A welding robot stands on a steel pedestal. This piece joins the pedestal's column to the concrete floor.

- Column: square hollow section, 400 × 400 × 8 mm, standing centred and upright on this piece.
- Floor: level concrete, with four M20 anchors to be set where this piece puts them. A socket wrench must reach them beside the column.
- Room on the floor: 700 × 700 mm.
- Height available between floor and column: up to 25 mm.
- Load: 6,000 N·m overturning in any direction when the robot brakes hard, with 4,300 N of weight on the centre.
- Dry hall with welding spatter.
- 400 a year.

The piece has to spread an overturning moment into four anchors, so it is a flat plate wider than the column. I make it 600 mm square and put the anchors on a 520 mm square, in 22 mm holes. That leaves 40 mm from hole centre to edge and room for the wrench.

With the plate tipping about its edge, the two loaded anchors pull (6,000 − 4,300 × 0.3) / 0.56 = 8.4 kN together. At worst one corner takes 6,000 / 0.41 = 14.6 kN, 136 mm outside the column. The section there, 297 × 20 mm, bends at about 100 MPa, well under S235's yield.

S235 welds readily to the column. Laser cutting gives outline and holes in one step with no tool. The corners are rounded to 30 mm. A 240 mm hole inside the column takes out 7 kg where the plate carries little. It is painted after welding.

The part in build123d (millimetres):

```python
"""Pedestal foot."""

import math
from collections import namedtuple
from build123d import *

STOCK = 3  # on cast faces that are machined
PITCH = {3: 0.5, 4: 0.7, 5: 0.8, 6: 1, 8: 1.25, 10: 1.5, 12: 1.75, 16: 2}
FOOT_PLATE, FOOT_PLATE_T, ANCHOR_SQUARE, ANCHOR_HOLE = 600, 20, 520, 22  # for four M20 floor anchors
PEDESTAL_HOLE = 240


def spot(way, at, level):
    place = list(at)
    place.insert("XYZ".index(way[1]), level)
    return Vector(*place)


def sense(way):
    return 1 if way[0] == "+" else -1


def facing(way, at, level):
    """A place on a face, with z along its way."""
    return Plane(spot(way, at, level), x_dir=spot(way, (1, 0), 0), z_dir=spot(way, (0, 0), sense(way))).location


def polar(r, angle, at=(0, 0)):
    return (at[0] + r * math.cos(math.radians(angle)), at[1] + r * math.sin(math.radians(angle)))


def four(w, h, at=(0, 0)):
    return [(at[0] + i * w / 2, at[1] + j * h / 2) for i, j in ((1, -1), (1, 1), (-1, 1), (-1, -1))]


def oblong(w, h, r, at=(0, 0)):
    return [(*p, r) for p in four(w - 2 * r, h - 2 * r, at)]


def arcs(outline, grow=0):
    """Start, middle, end, radius and swept angle of each arc of an outline that is grown outward."""
    normals = [math.degrees(math.atan2(b[1] - a[1], b[0] - a[0]) - math.acos((a[2] - b[2]) / math.dist(a[:2], b[:2]))) for a, b in zip(outline, outline[1:] + outline[:1])]
    found = []
    for (u, v, r), first, last in zip(outline, normals[-1:] + normals, normals):
        sweep = (last - first) % 360 if r > 0 else -((first - last) % 360)
        found.append((*(polar(r + grow, first + sweep * t, (u, v)) for t in (0, 0.5, 1)), r + grow, sweep))
    return found


def wire(way, outline, level, grow=0):
    if len(outline) == 1:
        return Wire.make_circle(outline[0][2] + grow, Plane(facing("+" + way[1], outline[0][:2], level)))
    bends, edges = arcs(outline, grow), []
    for bend, following in zip(bends, bends[1:] + bends[:1]):
        edges.append(Edge.make_three_point_arc(*(spot(way, p, level) for p in bend[:3])))
        edges.append(Edge.make_line(spot(way, bend[2], level), spot(way, following[0], level)))
    return Wire(edges)


def prism(way, outline, start, end):
    return Solid.extrude(Face(wire(way, outline, start)), spot(way, (0, 0), end - start))


def spun(profile, way="+Z", at=(0, 0)):
    """A solid of revolution from (radius, level) points; a third number rounds that corner."""
    points = [spot(way, (at[0] + p[0], at[1]), p[1]) for p in profile]
    face = Face(Wire.make_polygon(points))
    for point, p in zip(points, profile):
        if len(p) > 2:
            face = face.fillet_2d(p[2], [min(face.vertices(), key=lambda v: (Vector(v) - point).length)])
    return Solid.revolve(face, 360, Axis(spot(way, at, 0), spot(way, (0, 0), 1)))


Flat = namedtuple("Flat", "note way outline level stock", defaults=(STOCK + 1,))  # an open face
Pocket = namedtuple("Pocket", "note way outline top bottom")
Bore = namedtuple("Bore", "note way at d top bottom cored lead", defaults=(0, 0))  # cored: the diameter that is already there
Boss = namedtuple("Boss", "note way at d outer top bottom lead", defaults=(0,))
Drilled = namedtuple("Drilled", "note way places d top bottom point", defaults=("cone",))  # point: cone, flat or reamed


def tap_drill(cut):
    """Pitch, core diameter and drilled depth of a tapped hole."""
    pitch = cut.pitch or PITCH[cut.d]
    return pitch, round((cut.d - pitch) * 20) / 20, cut.depth + (4 if cut.through else 2) * pitch


def cutters(cut):
    """What a feature takes away."""
    up = sense(cut.way)
    if isinstance(cut, Flat):
        return [prism(cut.way, cut.outline, cut.level, cut.level + up * cut.stock)]
    if isinstance(cut, Pocket):
        return [prism(cut.way, cut.outline, cut.bottom, cut.top)]
    if isinstance(cut, Bore):
        r = cut.d / 2
        mouth = [(r, cut.top - up * cut.lead), (r + cut.lead, cut.top)] if cut.lead else [(r, cut.top)]
        return [spun([(0, cut.bottom), (r, cut.bottom), *mouth, (0, cut.top)], cut.way, cut.at)]
    if isinstance(cut, Boss):
        r = cut.d / 2
        end = [(r - cut.lead, cut.top), (r, cut.top - up * cut.lead)] if cut.lead else [(r, cut.top)]
        return [spun([*end, (r, cut.bottom), (cut.outer / 2, cut.bottom), (cut.outer / 2, cut.top)], cut.way, cut.at)]
    if isinstance(cut, Drilled):
        r = cut.d / 2
        profile = [(r, cut.top), (r, cut.bottom), (0, cut.bottom - up * (cut.point != "flat") * r * math.tan(math.radians(20)))]
    else:
        _, core, deep = tap_drill(cut)
        end, floor = cut.top - up * cut.depth, cut.top - up * deep
        profile = [(cut.d / 2, cut.top), (cut.d / 2, end), (core / 2, end), (core / 2, floor), (0, floor - up * core / 2 * math.tan(math.radians(20)))]
    return [spun([*profile, (0, cut.top)], cut.way, at) for at in cut.places]


def machine(cuts):
    """Takes each feature off the part that is being built."""
    for cut in cuts:
        add(cutters(cut), mode=Mode.SUBTRACT)


Plate = namedtuple("Plate", "outline thickness holes drilled", defaults=((), ()))


def rounds(places, d):
    return [[(*at, d / 2)] for at in places]


PEDESTAL_FOOT = Plate(oblong(FOOT_PLATE, FOOT_PLATE, 30), FOOT_PLATE_T, rounds(four(ANCHOR_SQUARE, ANCHOR_SQUARE), ANCHOR_HOLE) + rounds([(0, 0)], PEDESTAL_HOLE))
sizes = PEDESTAL_FOOT

with BuildPart() as piece:
    add(prism("+Z", sizes.outline, 0, sizes.thickness))
    for hole in sizes.holes:
        add(prism("+Z", hole, 0, sizes.thickness), mode=Mode.SUBTRACT)
    machine(sizes.drilled)

result = piece.part
```
